- Covers one unused live tooth of a busbar, so that an electrician can work beside it with the inner cover off.
- Tooth: flat copper, 5 x 1.5, standing 13.5 out of its housing.
- Teeth are 18 apart. A breaker may stand on the next one, its side 9 from this tooth's centre.
- 415 V between neighbours; warm from the busbars for years.
- It is pulled off by hand when a breaker is added, and must not fall off before that.
- 48 per board, 144,000 a year.

Grip and easy removal both come from stretch, so the cap is moulded in silicone, which also stands the warmth. At 144,000 a year a mould with many cavities makes sense.

The pocket is 4.5 x 1.3 at its inner end, so it stretches 11% over the tooth's width and 15% over its thickness. The outer half is 5.3 x 1.8 at the mouth, looser than the tooth, so the cap starts on easily. One blade in the mould forms both steps.

Outside it is 8 x 4.5 at the mouth with 1 degree of draft. That leaves walls of about 1.4 mm and 5 mm to a breaker next door. The pocket is 13.5 deep, for the whole tooth, and 1.5 mm closes the end.

The part in FreeCAD (millimetres):

```python
"""Tooth cap."""

import math

import FreeCAD as App
import Part
from FreeCAD import Vector

BRANCH_T = 1.5
TOOTH_W = 5
TOOTH_L = 13.5
TOOTH_CAP = (8, 4.5)


def outline(width, length, z, corner=0):
    """A centred rectangle at height z, with rounded corners if asked."""
    x, y = width / 2 - corner, length / 2 - corner
    centres = [Vector(x, y, z), Vector(-x, y, z), Vector(-x, -y, z), Vector(x, -y, z)]
    if not corner:
        return Part.makePolygon(centres + centres[:1])

    arcs = []
    for i, centre in enumerate(centres):
        angles = [math.radians(90 * i + a) for a in (0, 45, 90)]
        arcs.append([centre + Vector(corner * math.cos(a), corner * math.sin(a), 0) for a in angles])
    edges = []
    for i, points in enumerate(arcs):
        edges.append(Part.Arc(*points).toShape())
        edges.append(Part.LineSegment(points[2], arcs[(i + 1) % 4][0]).toShape())
    return Part.Wire(edges)


def drafted(width, length, z0, z1, draft=1, corner=0):
    """A block that narrows from z0 to z1."""
    inset = abs(z1 - z0) * math.tan(math.radians(draft))
    start = outline(width, length, z0, corner)
    end = outline(width - 2 * inset, length - 2 * inset, z1, corner - inset if corner else 0)
    return Part.makeLoft([start, end], True, True)


cap = drafted(*TOOTH_CAP, 0, TOOTH_L + 1.5, corner=1)
cap = cap.cut(drafted(TOOTH_W + 0.3, BRANCH_T + 0.3, 0, TOOTH_L / 2))
width, length = TOOTH_W - 0.5, BRANCH_T - 0.2
cap = cap.cut(Part.makeBox(width, length, TOOTH_L, Vector(-width / 2, -length / 2, 0)))  # drawn free; it stretches over the tooth

result = cap.removeSplitter()
Part.show(result)
```
